This is the left wall of the middle cabinet in a locked indoor medicine row, 100 a year; a floor deck, a roof and a front jamb are welded to it. Measured from its outer front edge and the floor, it stands from 80 to 1,760 mm; front rails of the decks butt in at 80 to 120 and 1,720 to 1,760, starting 15.6 inboard, the jamb lies 18 inboard and 2 to 10 back, and the rear panel lies on a plane 459 back, hung on ten hooks 1 thick and 20 high, 9.5 inboard, whose necks rest at 130 to 850 and 967 to 1,687 in steps of 180. Four M6 bolts from the next cabinet arrive at 55 and 410 back, 300 and 1,480 up, a cable grommet for a 28 hole sits at 425 back, 1,722 up, and a 300 N pull on the locked front brings about 190 N sideways at the roof, shared with the other walls.

The wall has to be light, flat and weldable, and must take hooks and bolts without machining. At 100 a year that means DC01 sheet, laser cut, bent and powder coated after welding. 1.2 mm is enough because the edges do the stiffening: an 18 mm flange at the rear, and in front an 18 mm stile with a return to 10 mm back, which also gives the jamb its weld face. The return is cut away at both ends, where the deck rails butt in.

Ten slots, 3 x 22 mm, in the rear flange pass the 20 mm hooks, which then drop behind the sheet. An M6 thread would find barely one turn in 1.2 mm, so the four bolt positions are 8.7 mm holes for clinch nuts. The cable hole is 28 mm. The three bends are parallel, so one blank and one brake set-up make the part.

The model, in build123d:

```python
"""Left side."""

import math
from build123d import *

WIDTH, DEPTH, HEIGHT = 570, 470, 1760
BASE, SILL, HEAD = 80, 120, 1720  # underside; floor of a compartment; top of a tall opening
LOW_HEAD, MID = 868, 908  # the tower's middle rail
STILE = 18
RETURN = 10
THIN = 1
SKIN = 1.2
BACK_RIM = 11  # the backs are shallow pans on the rear of the shells
REAR = DEPTH - BACK_RIM
MIDDLE = WIDTH / 2
CLEAR_M3 = 3.4
CLINCH_M6, JOIN_HOLE, JOIN_BOLTS = 8.7, 8, [(y, z) for y in (55, 410) for z in (300, 1480)]  # places (back, up) of the bolts, which are driven from inside the next cabinet
BUS_HOLE, LARGE_HOLE = (425, 1722), 28  # its grommet passes a USB-A or JST VH plug
BACK_INSET, BACK_X, BACK_SLOT = 3, 9, (3, 22)
BACK_HOOKS = range(47, 800, 180)
KEY_X, KEY_Z = 555, {HEAD: 1085, LOW_HEAD: 614}
STRIP_STUDS = (-40, 55)
STRIP_SIDE_X = 561
KEY_HOLE = (16, 13)
X, Y, Z = Vector(1, 0, 0), Vector(0, 1, 0), Vector(0, 0, 1)
CUT = Mode.SUBTRACT


def folded(points, t):
    """Section of sheet t thick, bent at each point with an inside radius of t. The points lie on the outside of the first bend."""
    p = [Vector(*q) for q in points]
    ways = [(b - a).normalized() for a, b in zip(p, p[1:])]
    side = math.copysign(1, ways[0].cross(ways[1]).Z)
    inward = [Z.cross(w) * side for w in ways]
    faces = []
    for depth in (0, t):
        start, edges = p[0] + inward[0] * depth, []
        for corner, a, b, m, n in zip(p[1:], ways, ways[1:], inward, inward[1:]):
            turn = side * math.copysign(1, a.cross(b).Z)
            radius = 2 * t if turn > 0 else t
            centre = corner + (m + n) * (turn * radius / (1 + m.dot(n)))
            arc = [centre - v * (turn * radius - depth) for v in (m, (m + n).normalized(), n)]
            edges += [Edge.make_line(start, arc[0]), Edge.make_three_point_arc(*arc)]
            start = arc[2]
        faces += [*edges, Edge.make_line(start, p[-1] + inward[-1] * depth)]
    return Face(Wire([*faces, *(Edge.make_line(q, q + n * t) for q, n in ((p[0], inward[0]), (p[-1], inward[-1])))]))


def outline(points, radius=0):
    with BuildSketch() as sketch:
        Polygon(*points, align=None)
        if radius:
            fillet(sketch.vertices(), radius)
    return sketch.sketch


def oblong(u0, u1, v0, v1, radius=0):
    return outline([(u0, v0), (u1, v0), (u1, v1), (u0, v1)], radius)


def centred(length, width, radius=0):
    return oblong(-length / 2, length / 2, -width / 2, width / 2, radius)


def rounds(points, d):
    with BuildSketch() as sketch:
        with Locations(*points):
            Circle(d / 2)
    return sketch.sketch


def lock_hole(at, size, play=0.2):
    """A cam lock's hole, with its two flats."""
    with BuildSketch() as sketch:
        with Locations(at):
            Circle((size[0] + play) / 2)
            Rectangle(size[1] + play, 2 * size[0], mode=Mode.INTERSECT)
    return sketch.sketch


def along(axis, sketch, start, end, mode=Mode.ADD):
    """Extrudes a sketch of (y, z) along X, of (x, z) along Y, or of (x, y) along Z."""
    plane = Plane.YZ if axis.X else Plane.XZ if axis.Y else Plane.XY
    extrude(Location(axis * start) * (plane * sketch), abs(end - start), dir=axis * math.copysign(1, end - start), mode=mode)


def holes(axis, points, d, start, end):
    along(axis, rounds(points, d), start, end, CUT)


def block(x0, x1, y0, y1, z0, z1, mode=Mode.ADD):
    along(Z, oblong(x0, x1, y0, y1), z0, z1, mode)


BACKS = {"Back": (HEAD, [BASE + BACK_INSET, (BASE + HEIGHT) / 2], HEIGHT), "Short back": (LOW_HEAD, [BASE + BACK_INSET], MID),
         "Tower back": (LOW_HEAD, [MID - BACK_INSET + 1], HEIGHT)}  # kind of unit, the lower edge of each pan, the deck above
head = HEAD
joined = True
right = False

with BuildPart() as part:
    along(Z, folded([(STILE, REAR), (0, REAR), (0, 0), (STILE, 0), (STILE, RETURN)], SKIN), BASE, HEIGHT)
    for z0, z1 in [(BASE, SILL), (HEAD, HEIGHT), *[(LOW_HEAD, MID)] * (head == LOW_HEAD)]:  # the rails butt in here
        block(STILE - 2 * SKIN, STILE, 0, RETURN, z0, z1, CUT)
    for z in (edge + h for kind, edges, _ in BACKS.values() if kind == head for edge in edges for h in BACK_HOOKS):
        along(Y, Pos(BACK_X + THIN / 2, z + BACK_SLOT[1] / 2) * centred(*BACK_SLOT), REAR - SKIN, REAR, CUT)
    if joined:
        holes(X, JOIN_BOLTS, JOIN_HOLE if right else CLINCH_M6, 0, SKIN)
        holes(X, [BUS_HOLE], LARGE_HOLE, 0, SKIN)
    if right:
        key, half = KEY_Z[head], KEY_HOLE[0] / 2 + 0.3
        along(Y, lock_hole((WIDTH - KEY_X, key), KEY_HOLE, 0.6), 0, SKIN, CUT)  # passes the lock's barrel, and no wire beside it
        block(WIDTH - KEY_X, STILE, 0, RETURN, key - half, key + half, CUT)
        holes(Y, [(WIDTH - STRIP_SIDE_X, key + z) for z in STRIP_STUDS], CLEAR_M3, 0, SKIN)
        mirror(about=Plane.YZ.offset(MIDDLE), mode=Mode.REPLACE)

result = part.part
```
